Design the seal between a syrup bottle's rim and the flange of its pump. The rim has a bore of 20.5 mm or more and is about 24.7 mm outside; the flange above is 25 mm across, with one flat on its edge 11.9 mm from the axis. The pump's barrel, 19.7 mm in diameter, passes through the middle, and a screw cap with a 25.3 mm bore surrounds the flange and draws it down by hand. The seal must stay on the barrel while the pump is shipped off its bottle. It touches food syrup and 50 °C rinsing water. 1,000,000 a year.

Hand tightening gives little force and moulded rims are uneven, so the seal must be very soft. I take closed-cell PE foam, 1.5 mm thick, which a tightened cap squeezes by about a third.

The outside is cut to 25 mm, like the flange. The bore is 19 mm, so the ring stretches 0.7 mm over the barrel and holds itself there without glue. That leaves a web 3 mm wide, enough to handle and to cover the whole rim.

A flat ring needs no mould: it is cut from foam strip with a steel-rule die.

CAD program (OpenSCAD, mm):

```openscad
// Gasket.

$fn = 96;

GASKET_D = 25;
GASKET_BORE = 19;
GASKET_T = 1.5;

eps = 0.01;

difference() {
    cylinder(d = GASKET_D, h = GASKET_T);
    translate([0, 0, -eps])
        cylinder(d = GASKET_BORE, h = GASKET_T + 2 * eps);
}
```
